Inside a survey drone, the electronics need a floor. With x across and y aft from one datum on the centre line, the body has four posts with M3 threads at x ±73, y −8 and 110. The floor carries a flight controller, 84 × 42 mm, on foam centred at y 14; a receiver, 22 × 28 mm, at x 57, y 26; and a power board, 132 × 60 mm, on spacers with M3 threads at x ±61.5, y 61.5 and 112.5. Two leads, 3.5 mm thick, pass down through it at y 39, near x 14 and 21. Together the equipment weighs about 0.2 kg and presses with 8 N at 4 g. The place is dry, and 100 floors are needed a year.

8 N is little, so low mass and a good surface for adhesive foam matter more than strength. Birch plywood, 3 mm thick and cut by laser, gives both cheaply and doesn't conduct under a live board.

The sheet is 160 × 133 mm, which leaves at least 5.3 mm of wood outside the holes for the post screws. Even if all 8 N pressed midway between the front posts, 146 mm apart, the strip there, 60 mm wide beside the lead slot, would see about 3 MPa.

Under the power board, which stands on its own spacers, the wood does nothing; an opening of 86 × 52 mm saves about 9 g. A slot of 22 × 8 mm passes the two leads side by side. All eight screw holes are 3.4 mm, which gives the M3 screws some room to find their threads.

The model, in build123d:

```python
"""Avionics deck."""

from build123d import *

CUT = Mode.SUBTRACT
SIDES = (1, -1)  # left, right; or rear, front
PLY = 3
DECK_WIDE = 160
DECK_Y = (-15, 118)
DECK_SCREWS = [(s * 73, y) for s in SIDES for y in (-8, 110)]
BOARD_Y = 87
BOARD_HOLES = (123, 51)
TWELVE_SOCKETS = (13, 22.5)
DECK_SLOT_Y = 39
M3_CLEAR = 3.4


def grid(across, along):
    return [(i * across / 2, j * along / 2) for i in SIDES for j in SIDES]


def flat_piece(outline, thickness, both_ways=False):
    with BuildPart() as piece:
        extrude(outline, thickness / 2 if both_ways else thickness, both=both_ways)
    return piece.part


def holes_at(places, d):
    with Locations(*places):
        Circle(d / 2, mode=CUT)


with BuildSketch() as outline:
    with Locations((0, sum(DECK_Y) / 2)):
        RectangleRounded(DECK_WIDE, DECK_Y[1] - DECK_Y[0], 5)
    with Locations((0, BOARD_Y - 8)):
        RectangleRounded(86, 52, 10, mode=CUT)
    with Locations((sum(TWELVE_SOCKETS) / 2, DECK_SLOT_Y)):
        SlotOverall(22, 8, mode=CUT)  # for the 12 V leads
    holes_at(DECK_SCREWS + [(x, BOARD_Y + y) for x, y in grid(*BOARD_HOLES)], M3_CLEAR)

result = flat_piece(outline.sketch, PLY)
```
